Right half of a toy truck's rear chassis, 60,000 a year. Datum: drive shaft's axis on the joint with the left half, 62 mm ahead of the rear axle; x back, y right, z up.

- Front chassis: spigot of 3.3 mm radius, x 35 to 44; flange of 4.2 mm radius, x 36.7 to 38.2. Its lugs, 2.4 mm wide and 4.1 mm in radius, must stop at ±45°.
- Lock: a 2.3 x 1.8 mm pin enters at x 35, 7.3 mm out, level or 28° either way; 23 N.
- Drive shaft: 2 mm, ends at x 57. Its pinion has 6.2 mm teeth from x 54.75 to 57, and a 5.2 mm collar with a small boss ahead of them, to x 53.6.
- Axle: 2.5 mm, with a 14.3 mm crown gear left of the joint and its hub to y 4.45. A swing arm's 7.5 mm hub enters from the right and clicks every 30°.
- Pod: 3.2 mm stud at x 69, z 20; a 2.8 mm pin 6.3 mm from it swings 24°. The pod's cheek is at y 6.85.
- Left half: 1.8 mm peg at x 69.6, z 4; 2.2 mm screw at x 54.6, z 7.9; clips at x 38.6, above and below.

Shafts, spigot and flange are all trapped between two halves, so the shell is an ABS moulding drawn off the joint face. Only the lock's sockets face forward and need a side core. There are three, 2.5 mm across, so the pin drops in with 0.2 mm of play. Cut 2 mm deep, they break through the front wall, which is about 1.6 mm thick, and there the side core meets the main core.

Blocks inside the neck meet the lugs at 45°. The axle drum is 17 mm across with a 1 mm wall. It has a tapered socket for the arm's hub, and pegs round it for the clicks.

An upright 3 mm thick carries the pod. It has a hole for the stud, a curved slot that stops the pin at full tilt, and two shallow dimples that click the pod at each end.

Behind the axle, the left half's peg enters a full 3.9 mm boss that straddles the drum's wall. The crown gear lies on the other side of the joint, so there is room for it. The screw passes a 2.5 mm hole, and its head sits in a recess 1 mm deep.

CAD program (CadQuery, mm):

```python
"""Rear shell right."""

from math import atan2, cos, degrees, hypot, radians, sin, tan
import cadquery as cq

DRAFT = 1
WALL = 1
FINE_GRIP = 0.02
CRUSH, CRUSH_R, CRUSH_L = 0.11, 0.3, 1.8  # ribs in the pegs' sockets add twice the moulding's scatter on the diameter
RUN = 0.2  # play of moulded journals, on the diameter
LEAD_IN = 0.3
SHAFT_D, AXLE_D, SHAFT_PLAY = 2, 2.5, 0.12
SHAFT_BORE, AXLE_BORE = SHAFT_D + SHAFT_PLAY, AXLE_D + SHAFT_PLAY
PEG_H = 1.6
LOCK_PITCH = 28  # the lock holds the halves in line, or twisted this far either way
AXLE_BASE = 62
POD_X, POD_Z = 69, 20
TWIST_LIMIT = 45
POD_LIMIT = 24
SHIFT = 0.3
AXLE_MODULE = 0.6
END_TEETH = 8
THRUST = 0.15  # end play at each hub
END_TEETH_X1 = 7.25
END_PINION_X1 = 8.4
DRUM_D, DRUM_W, DRUM_EDGE, DRUM_BAND = 17, 11.8, 0.5, 0.15
DRUM_BOSS_Y, BEARING_D, BEARING_Y = 4.6, 4.6, 9.3
SOCKET_D = 7.6
SOCKET_Y = 5.8
SOCKET_DRAFT = 0.55
CLICK_R, CLICK_D, CLICK_H, CLICK_PITCH = 7.3, 1.9, 2.5, 30
CLICK_PEGS = [(k + 0.5) * CLICK_PITCH + group for k in range(3) for group in (0, 180)]  # below level
SPIGOT_R = 3.3
TWIST_LUG_W = 2.4
FLANGE_X0, FLANGE_X1, TWIST_LUG_X1 = 36.7, 38.2, 41.7
LOCK_PIN_R, LOCK_PIN_D, LOCK_PIN_L = 7.3, 2.3, 1.8
REAR_X, WING_X1, REAR_H, WING_W = 35, 44.3, 5.5, 12.2
TAB_X, TAB_L, TAB_W, REAR_CLIP_H = 38.6, 3.4, 2.4, 2
UPRIGHT_Y0, UPRIGHT_Y1 = 7, 10
SCREW_X = 54.6
SCREW_Z = 7.9
SCREW_Y = 7.6
SCREW_SEAT_Y = 6.6
SCREW_D = 2.2
TOW_X, TOW_Z = 72, -1.5
TIE_BAR, TIE_BAR_D, TIE_PEG_D = (69.6, 4), 3.9, 1.8
STUD_D, STOP_PIN_D, STOP_PIN_R, STOP_PIN_DROP = 3.2, 2.8, 6.3, 18
POD_NIB_R, POD_NIB_DROP, POD_NIB, POD_NIB_FLANK = 3.9, 42, 0.14, 25
POD_FLOOR = 4.4


def side(y=0):
    """The split of the shells, or a plane further out: sketches in x and z grow to the left."""
    return cq.Workplane("XZ", origin=(0, -y, 0))


def end(x=0):
    """Sketches in y and z grow to the rear."""
    return cq.Workplane("YZ", origin=(x, 0, 0))


def outline(*corners):
    """A polygon through (a, b), or (a, b, radius) where a corner is rounded."""
    points = [c[:2] for c in corners]
    sketch = cq.Sketch().polygon([*points, points[0]])
    for corner in corners:
        if len(corner) == 3:
            nearest = cq.NearestToPointSelector((corner[0], corner[1], 0))
            sketch = sketch.vertices(nearest).fillet(corner[2]).reset()
    return sketch


def disc(y, d, centre):
    return side(y).center(*centre).circle(d / 2)


def link(y, d, a, b):
    """A bar with round ends from a to b."""
    dx, dz = b[0] - a[0], b[1] - a[1]
    middle = side(y).center((a[0] + b[0]) / 2, (a[1] + b[1]) / 2)
    return middle.slot2D(hypot(dx, dz) + d, d, degrees(atan2(dz, dx)))


def polar(r, angle, centre=(0, 0)):
    return centre[0] + r * cos(radians(angle)), centre[1] + r * sin(radians(angle))


def turned(profile, origin, direction=(0, -1, 0)):
    """A profile of (radius, height) revolved about a direction."""
    body = cq.Workplane("XZ").polyline(profile).close().revolve(360, (0, 0), (0, 1))
    return cq.Workplane(obj=body.val().moved(cq.Plane(origin, (0, 0, 1), direction).location))


def socket(d, depth, origin, direction=(0, -1, 0)):
    """A hole with a lead-in, sunk along a direction."""
    profile = [(0, 0), (d / 2 + LEAD_IN / 2, 0), (d / 2, LEAD_IN), (d / 2, depth), (0, depth)]
    return turned(profile, origin, direction)


def slab(x0, x1, half_height, width):
    """A block that is drafted away from the split."""
    return side().center((x0 + x1) / 2, 0).rect(x1 - x0, 2 * half_height).extrude(width, taper=DRAFT)


def rounded(half_width, half_height, radius):
    """A long bar with a rounded section."""
    return end(-50).rect(2 * half_width, 2 * half_height).extrude(150).edges("|X").fillet(radius)


def oval(d):
    """A long bar with a slot-shaped section, as wide as the wing's."""
    return end(-50).slot2D(2 * (WING_W - 4.2) + d, d).extrude(150)


def face_root(module, pinion_teeth):
    """From a pinion's axis to the root of the face teeth that it drives."""
    return module * (pinion_teeth / 2 + SHIFT + 1.05)


END_COLLAR_D = 5.2
CROWN_Y = face_root(AXLE_MODULE, END_TEETH)
LOCK_SOCKETS = [polar(LOCK_PIN_R, 180 + k * LOCK_PITCH) for k in (-1, 0, 1)]
POD_REST_Z = POD_Z + POD_FLOOR - 0.01  # the level pod rests on the uprights, not on its stop pins
UPRIGHT = (  # convex parts that overlap, so that the drafted walls meet in sharp inner corners
    ((58.3, 6.6), (64.15, 18.6), (68.85, 18.5), (70.6, 11.5), (69.6, 3)),
    ((60.1, 17, 1), (59.6, POD_REST_Z, 0.5), (62.6, POD_REST_Z), (68.4, 2 * 23.1 - POD_REST_Z), (64.3, 12.2)),
    ((62.25, 22.95), (72, 23.4, 2.8), (72, 17.5, 2), (67.2, 13.5)),
)
TOW_EYE = ((68, 6), (TOW_X + 6, TOW_Z - 0.6, 3), (67, -6.2))


def plinth(height, taper=0):
    """The back of the drum and the tie bar, which lie behind the upright and so are drafted the other way."""
    sector = [(AXLE_BASE, 0), (57.6, 11), (66, 13), (78, 4), (71, -8)]
    return (
        disc(UPRIGHT_Y0, DRUM_D + 0.5, (AXLE_BASE, 0)).extrude(height, taper=taper)
        .intersect(side(UPRIGHT_Y0).polyline(sector).close().extrude(height, taper=taper))
        .union(disc(UPRIGHT_Y0, TIE_BAR_D, TIE_BAR).extrude(height, taper=taper))
    )


pivot, spare = (POD_X, POD_Z), degrees(RUN / 3 / STOP_PIN_R)
upright_w = UPRIGHT_Y1 - UPRIGHT_Y0

# Drum, neck and ribbed wing
shell = disc(0, DRUM_D, (AXLE_BASE, 0)).extrude(DRUM_W, taper=DRAFT).faces("<Y").edges().fillet(DRUM_EDGE)
shell = (
    shell
    .union(disc(0, DRUM_D + 2 * DRUM_BAND, (AXLE_BASE, 0)).extrude(UPRIGHT_Y0 + 0.6, taper=DRAFT))
    .union(slab(REAR_X, 57, REAR_H, 8.6).intersect(rounded(8.7, REAR_H + 0.2, 2.9)))
    .union(slab(52.6, 57, 4.4, 10).intersect(end(-50).slot2D(19.8, 8.4).extrude(150)))
    .union(slab(REAR_X, WING_X1 - 0.3, 5, 13).intersect(oval(8.4)))
)
for x0, x1 in ((REAR_X, 36.2), (37.4, 40.6), (41.8, 43)):
    shell = shell.union(slab(x0, x1, 5, 13.5).intersect(oval(9.4)))
for rise, knee, wide in ((0.15, 49.2, 5.2), (0.3, 47.4, 4)):  # two stepped panels over and under the neck
    plan = [(45.3, 1), (45.3, -wide), (knee, -wide), (knee + 1.3, 1.3 - wide), (56, 1.3 - wide), (56, 1)]
    panel = cq.Workplane("XY", origin=(0, 0, -10)).polyline(plan).close().extrude(20)
    shell = shell.union(slab(45.3, 56, REAR_H + rise, wide + 1).intersect(panel))
shell = shell.union(disc(8, 5, (48.3, 0)).extrude(2.3)).cut(disc(10.3, 3.1, (48.3, 0)).extrude(-1.5))

# Screw tube, skid bar, tie bar and tow eye
shell = (
    shell
    .union(link(0, 4.6, (SCREW_X, SCREW_Z), (SCREW_X + 0.9, SCREW_Z - 3.4)).extrude(SCREW_Y, taper=DRAFT))
    .union(disc(0, 2.2, (57.2, -7.3)).extrude(UPRIGHT_Y0 + 0.5, taper=DRAFT))
    .union(plinth(-UPRIGHT_Y0, 0.6))
    .union(plinth(0.6))
    .union(side(UPRIGHT_Y0).placeSketch(outline(*TOW_EYE)).extrude(upright_w, taper=DRAFT))
    .cut(disc(UPRIGHT_Y0, 2.2, (TOW_X, TOW_Z)).extrude(upright_w))
)

# Upright: the pod's hinge eye, the slot that limits its tilt, and a panel of three mock louvres
for part in UPRIGHT:
    shell = shell.union(side(UPRIGHT_Y0).placeSketch(outline(*part)).extrude(upright_w, taper=DRAFT))
shell = (
    shell
    .union(disc(UPRIGHT_Y1, 5.5, pivot).extrude(1, taper=DRAFT))
    .cut(disc(UPRIGHT_Y0, STUD_D + RUN + 0.08, pivot).extrude(upright_w + 1, taper=0.6))
)
for tilt in (0, POD_LIMIT):  # dimples for the pod's nib
    x, z = polar(POD_NIB_R, 180 + POD_NIB_DROP - tilt, pivot)
    depth = POD_NIB + 0.02
    foot = 0.25 + depth / tan(radians(POD_NIB_FLANK))
    shell = shell.cut(turned([(0, 0), (foot, 0), (0.25, depth), (0, depth)], (x, -UPRIGHT_Y0, z)))
slot_r = (STOP_PIN_D + RUN) / 2
inner, outer = STOP_PIN_R - slot_r, STOP_PIN_R + slot_r
start, stop = 180 + STOP_PIN_DROP - POD_LIMIT + spare, 180 + STOP_PIN_DROP - spare
middle = (start + stop) / 2
swing = (
    side(UPRIGHT_Y0)
    .moveTo(*polar(outer, start, pivot))
    .threePointArc(polar(outer, middle, pivot), polar(outer, stop, pivot))
    .threePointArc(polar(slot_r, stop + 90, polar(STOP_PIN_R, stop, pivot)), polar(inner, stop, pivot))
    .threePointArc(polar(inner, middle, pivot), polar(inner, start, pivot))
    .threePointArc(polar(slot_r, start - 90, polar(STOP_PIN_R, start, pivot)), polar(outer, start, pivot))
    .close()
    .extrude(upright_w)
)
louvres = outline((64.2, 8.6, 0.5), (69.5, 8.6, 0.5), (69.7, 11.6), (69, 14.8, 0.5), (65.2, 14.4, 0.5))
shell = shell.cut(swing).cut(side(UPRIGHT_Y1).placeSketch(louvres).extrude(-0.25))
for z in (9.6, 11.3, 13):
    shell = shell.cut(link(UPRIGHT_Y1, 0.9, (65.8, z), (68.4, z + 0.6)).extrude(-0.65))

# Split tabs for the clips
shell = shell.union(
    side().center(TAB_X, 0).rect(TAB_L, 2 * (REAR_H + REAR_CLIP_H - 0.2)).extrude(TAB_W / 2).edges("|Y").fillet(0.3)
)

# Room for the crown gear and its pinion, the axle's bearing, and the socket and clicks of an arm
mouth, floor = SOCKET_D / 2, SOCKET_D / 2 - (DRUM_W - SOCKET_Y) * tan(radians(SOCKET_DRAFT))
bearing = [
    (BEARING_D / 2 + 0.05, SOCKET_Y),
    (BEARING_D / 2, BEARING_Y - LEAD_IN),
    (BEARING_D / 2 - LEAD_IN, BEARING_Y),
    (AXLE_BORE / 2, BEARING_Y),
    (AXLE_BORE / 2, DRUM_BOSS_Y + 0.5),
    (AXLE_BORE / 2 + LEAD_IN, DRUM_BOSS_Y),
]
arm_socket = [
    (0, DRUM_W),
    (mouth + LEAD_IN / 2, DRUM_W),
    (mouth, DRUM_W - LEAD_IN),
    (floor, SOCKET_Y),
    *bearing,
    (0, DRUM_BOSS_Y),
]
shell = (
    shell
    .cut(disc(0, DRUM_D - 2 * WALL, (AXLE_BASE, 0)).extrude(DRUM_W - WALL, taper=DRAFT))
    .union(
        disc(DRUM_W - WALL, SOCKET_D + 2 * WALL + 0.1, (AXLE_BASE, 0))
        .extrude(DRUM_BOSS_Y - DRUM_W + WALL, taper=DRAFT)
    )
    .cut(turned(arm_socket, (AXLE_BASE, 0, 0)))
)
for r, reach in ((CROWN_Y + 0.1, END_TEETH_X1), (END_COLLAR_D / 2 + RUN, END_PINION_X1)):
    shell = shell.cut(end(AXLE_BASE).circle(r).extrude(-(reach + RUN)))
for drop in CLICK_PEGS:
    reach, fall = polar(CLICK_R, drop)
    click = disc(DRUM_W - DRUM_EDGE, CLICK_D, (AXLE_BASE + reach, -fall)).extrude(CLICK_H + DRUM_EDGE)
    shell = shell.union(click.faces("<Y").edges().chamfer(LEAD_IN))

# Rooms
room = REAR_H - WALL
shell = (
    shell
    .cut(slab(WING_X1 + 0.2, 52.1, room, 7.5).intersect(rounded(7.7, room + 0.2, 2.4)))
    .cut(slab(FLANGE_X0 - THRUST, WING_X1 - 1.5, room, 7.3).intersect(rounded(7.5, room + 0.2, 2.4)))
    .cut(slab(FLANGE_X0 - THRUST, WING_X1 - 1.5, 4, 12).intersect(oval(6.2)))
)

# Stops that the spigot's lugs meet at full twist
edge = [
    polar(hypot(r, TWIST_LUG_W / 2), 90 + TWIST_LIMIT + degrees(atan2(TWIST_LUG_W / 2 + 0.02, r)))
    for r in (SPIGOT_R + RUN - 0.15, 7.6)
]
block = [*edge, (-6.5, 4.6), (-10.6, 2.6), (-10.8, edge[0][1] - 0.2)]
for way in (-1, 1):
    section = end(-50).polyline([(y, way * z) for y, z in block]).close().extrude(150)
    shell = shell.union(slab(FLANGE_X1 + 2 * THRUST, TWIST_LUG_X1, room + 0.2, 11).intersect(section))

# Half bores, and three sockets for the lock's pin
shell = (
    shell
    .cut(end(REAR_X - 1).circle(SPIGOT_R + RUN / 2).extrude(WING_X1 - REAR_X + 2))
    .cut(end(WING_X1).circle((SHAFT_BORE + 0.05) / 2).extrude(12))
)
for y, z in LOCK_SOCKETS:
    shell = shell.cut(socket(LOCK_PIN_D + RUN, LOCK_PIN_L + RUN, (REAR_X, y, z), (1, 0, 0)))

# The tie bar is a full boss round its socket, on the side of the drum that the crown gear leaves free
boss = (
    disc(DRUM_W - WALL, TIE_BAR_D, TIE_BAR).extrude(WALL - DRUM_W, taper=0.6)
    .intersect(disc(DRUM_W - WALL, DRUM_D - WALL, (AXLE_BASE, 0)).extrude(WALL - DRUM_W, taper=0.6))
)
# Its socket grips the peg's tip by four ribs, short enough for a thumb to push it home
depth = PEG_H + 0.4
shell = shell.union(boss).cut(socket(TIE_PEG_D - FINE_GRIP, depth, (TIE_BAR[0], 0, TIE_BAR[1])))
for angle in (45, 135, 225, 315):
    x, z = polar(TIE_PEG_D / 2 - CRUSH + CRUSH_R, angle, TIE_BAR)
    rib = [(0, 0.1), (CRUSH_R, 0.8), (CRUSH_R, CRUSH_L), (0, CRUSH_L)]  # runs out to a point at the mouth
    shell = shell.union(turned(rib, (x, CRUSH_L - depth, z)))
shell = (
    shell
    .cut(disc(0, SCREW_D + 0.3, (SCREW_X, SCREW_Z)).extrude(SCREW_Y, taper=0.6))
    .cut(disc(SCREW_SEAT_Y, 4.7, (SCREW_X, SCREW_Z)).extrude(SCREW_Y - SCREW_SEAT_Y))
)

result = shell.mirror("XZ")
```
